- Keeps the outer rings of two 7008 angular contact bearings apart in the column of a desk-mounted arm.
- The housing bore is 67.98 mm. The facing sides of the two rings are 8 mm apart and run from Ø59 to Ø68.
- An inner spacer, Ø48 outside and also 8 mm long, turns within it. The two lengths must match, because they set the bearings' preload.
- It stands still. At worst a 40 N m tipping moment crosses it as end pressure.
- Greased, shielded from dust, room temperature.
- One in each arm, 100 a year.

The length is what matters: 8 mm, with both ends faced parallel and matched to the inner spacer. I turn the ring from 6061 aluminium and leave it bare. Outside it is 67.8 mm, so it drops into the 67.98 mm bore with 0.09 mm all round and can't jam between the pressed bearings. Inside it is 62 mm, which keeps the 2.9 mm wall on the rings' side faces and 7 mm away from the turning inner spacer.

Aluminium is strong enough. Even if the full 40 N m crossed the ring, its edge would see 40,000 N mm / 9,200 mm³ = 4.3 MPa.

CAD program (build123d, mm):

```python
"""Outer spacer."""

import math
from collections import namedtuple
from functools import cache
from build123d import *

CUT = Mode.SUBTRACT


def rounded(corners, r=0):
    with BuildSketch() as outline:
        Polygon(*corners, align=None)
        if r:
            fillet(outline.vertices(), r)
    return outline.sketch


def oblong(u0, u1, v0, v1, r=0):
    return rounded([(u0, v0), (u1, v0), (u1, v1), (u0, v1)], r)


Round = namedtuple("Round", "start outside inside grooves edge", defaults=((), (), 0.3))


def contour(shape, inner=False):
    """The outer or inner profile as (radius, z), with each outside corner chamfered."""
    steps, out = (shape.inside, -1) if inner else (shape.outside, 1)
    if not steps:
        return [(0, shape.start), (0, shape.outside[-1][1])]
    radii, marks, points = [d / 2 for d, _ in steps], [shape.start, *(z for _, z in steps)], []
    for k, r in enumerate(radii):
        ends = []
        for z, other, way in ((marks[k], k - 1, 1), (marks[k + 1], k + 1, -1)):
            drop = (r - radii[other]) * out if 0 <= other < len(radii) else math.inf
            edge = shape.edge if r and drop > 1.5 * shape.edge else 0
            ends += [(r - out * edge, z), (r, z + way * edge)][::way] if edge else [(r, z)]
        points += ends
    return points


def turned(shape):
    revolve(Plane.XZ * rounded(contour(shape) + contour(shape, True)[::-1]), Axis.Z)
    for d, a, b in shape.grooves:
        revolve(Plane.XZ * oblong(d / 2, max(d for d, _ in shape.outside) / 2 + 1, a, b), Axis.Z, mode=CUT)


def plain(shape):
    with BuildPart() as piece:
        turned(shape)
    return piece.part


OUTER_SPACER = Round(0, [(67.8, 8)], [(62, 8)])


@cache
def make_outer_spacer():
    return plain(OUTER_SPACER)


result = make_outer_spacer()
```
